- Closes the port wing ahead of the aileron and carries the aileron's hinges.
- Datum: middle of the hinge line; distances along it, ahead of it, and up.
- The hinge line is swept 5.5° from square to the ribs. Two ribs, 700 mm apart square to their faces, close the bay; the spar fits between them.
- The aileron needs a 1 mm gap ahead of the hinge line.
- Skins' inner faces at the outboard end, the shallowest place: +12.1 and −11.3 mm at 13 mm ahead; +10.3 and −10.5 mm at 1 mm ahead.
- Three bought hinges at −300, 0 and 300 mm, with 4.8 mm round shanks that reach 13 mm ahead of the line.
- Load: 52 N of air load on the aileron, and up to 85 N from its pushrod near the middle hinge.
- 20 a year.

One strip has to fill the space between the skins, give them a bonding face and hold the hinges. I make it solid spruce, 12 mm wide, from 1 to 13 mm ahead of the hinge line, so each hinge shank is gripped over its full length in the wood.

The strip is bevelled to follow both skins, 23 mm deep in front and 20.4 mm behind, with 0.15 mm left for glue on each face at the outboard end. I keep that section all along: it fits everywhere, and the saw needs only one setting for each bevel, 8.5° on top and 3.8° below. The price is a glue gap that widens inboard, to 1.6 mm under the upper skin, so the skins are bonded on with thickened epoxy.

It is 703 mm long. Both ends are mitred 5.5°, so they lie flat against the ribs although the hinge line is swept. Three 4.9 mm holes go right through for the shanks, with room for glue. The rear face shows at the hinge gap, so it is painted; the glued faces and the holes stay bare.

The part in build123d (millimetres):

```python
"""Port aileron spar."""

import math
from build123d import *

GLUE = 0.15  # bond line
PORT, STARBOARD = SIDES = (1, -1)
HALF_SPAN, ROOT_CHORD, TIP_CHORD = 1650, 330, 210
WING_FOIL = (0.15, 0.03)  # thickness and camber, NACA 3415
SKIN = 1
TRAILING_EDGE = 1.1  # half its thickness
BOOM_X, BOOM_HALF = 388, 16
PANEL_ROOT = BOOM_X + BOOM_HALF
SWEEP = math.degrees(math.atan((ROOT_CHORD - TIP_CHORD) / (HALF_SPAN - PANEL_ROOT)))  # of the trailing edge and the aileron hinge
AILERON_X = (850, 1550)
AILERON_CHORD = 70
AILERON_Z = 5.3
HINGE_GAP = 1
HINGE_SPAR = 12
AILERON_HINGES = (-300, 0, 300)
UP, DOWN, AFT, AHEAD, LEFT, RIGHT = (Vector(v) for v in ((0, 0, 1), (0, 0, -1), (0, 1, 0), (0, -1, 0), (1, 0, 0), (-1, 0, 0)))
BASED = (Align.CENTER, Align.CENTER, Align.MIN)


def sin(degrees):
    return math.sin(math.radians(degrees))


def cos(degrees):
    return math.cos(math.radians(degrees))


def tan(degrees):
    return math.tan(math.radians(degrees))


def spot(at, way, across=None):
    """A place whose z points along way."""
    return Location(Plane(origin=Vector(at), z_dir=Vector(way), x_dir=None if across is None else Vector(across)))


def boss(at, way, d, length, mode=Mode.ADD):
    with Locations(spot(at, way)):
        Cylinder(d / 2, length, align=BASED, mode=mode)


def bore(at, way, d, depth):
    boss(at, way, d, depth, Mode.SUBTRACT)


def outline(corners, inset=0):
    """A face through corners (x, y, radius), counter-clockwise, drawn in by inset."""
    points, ends, edges = [Vector(c[0], c[1]) for c in corners], [], []
    for k, corner in enumerate(corners):
        u, v = (points[k] - points[k - 1]).normalized(), (points[(k + 1) % len(points)] - points[k]).normalized()
        turn = math.atan2(u.cross(v).Z, u.dot(v))
        tip = points[k] + UP.cross(u + v) * (inset / (1 + u.dot(v)))
        radius = corner[2] - math.copysign(1, turn) * inset if len(corner) > 2 and corner[2] else 0
        back = radius * math.tan(abs(turn) / 2)
        ends.append((tip - u * back, tip + (v - u).normalized() * radius * (1 / math.cos(turn / 2) - 1), tip + v * back, radius))
    for (start, middle, end, radius), following in zip(ends, ends[1:] + ends[:1]):
        edges += [Edge.make_three_point_arc(start, middle, end)] if radius else []
        edges.append(Edge.make_line(end, following[0]))
    return Face(Wire(edges))


def strip(section, start, end, mitres=(0, 0)):
    """A strip along x whose ends are cut at angles seen from above."""
    with BuildPart() as part:
        with BuildSketch(Plane.YZ.offset(start - 50)):
            add(outline(section))
        extrude(amount=end - start + 100)
        for x, mitre, way in ((start, mitres[0], 1), (end, mitres[1], -1)):
            split(bisect_by=Plane(origin=(x, 0, 0), z_dir=(way * cos(mitre), -way * sin(mitre), 0)))
    return part.part


TOP, BOTTOM = FACES = (1, -1)


def chord_at(x):
    return ROOT_CHORD - max(abs(x) - PANEL_ROOT, 0) * tan(SWEEP)


def hinge_at(x):
    return chord_at(x) - AILERON_CHORD / cos(SWEEP)


def foil_height(chord, y, face, foil=WING_FOIL):
    """Height of the upper or lower surface of a four-digit NACA section with a blunt trailing edge."""
    f = y / chord
    half = 5 * foil[0] * chord * (0.2969 * f**0.5 - 0.126 * f - 0.3516 * f**2 + 0.2843 * f**3 - 0.1036 * f**4) + TRAILING_EDGE * f
    camber = foil[1] * chord * ((0.8 * f - f * f) / 0.16 if f < 0.4 else (0.2 + 0.8 * f - f * f) / 0.36)
    return camber + face * half


def hinge_spar_section(chord, hinge, middle, foil):
    """Across the hinge line, which is the origin: fills the section ahead of the hinge."""
    front, rear = -HINGE_GAP - HINGE_SPAR, -HINGE_GAP
    return [(y, round(foil_height(chord, hinge + y, face, foil) - face * (SKIN + GLUE) - middle, 1)) for y, face in ((front, BOTTOM), (rear, BOTTOM), (rear, TOP), (front, TOP))]


AILERON_REACH = (AILERON_X[1] - AILERON_X[0]) / 2 / cos(SWEEP)
AILERON_SPAR_SECTION = hinge_spar_section(chord_at(AILERON_X[1]), hinge_at(AILERON_X[1]), AILERON_Z, WING_FOIL)
HINGE_D = 4.9


def hinge_spar(section, reach, mitre, hinges):
    with BuildPart() as part:
        add(strip(section, -reach, reach, (mitre, mitre)))
        for x in hinges:
            bore((x, 0, 0), AHEAD, HINGE_D, 20)
    return part.part


def aileron_spar_sizes(side):
    return AILERON_SPAR_SECTION, AILERON_REACH - GLUE, -side * SWEEP, AILERON_HINGES


result = hinge_spar(*aileron_spar_sizes(PORT))
```
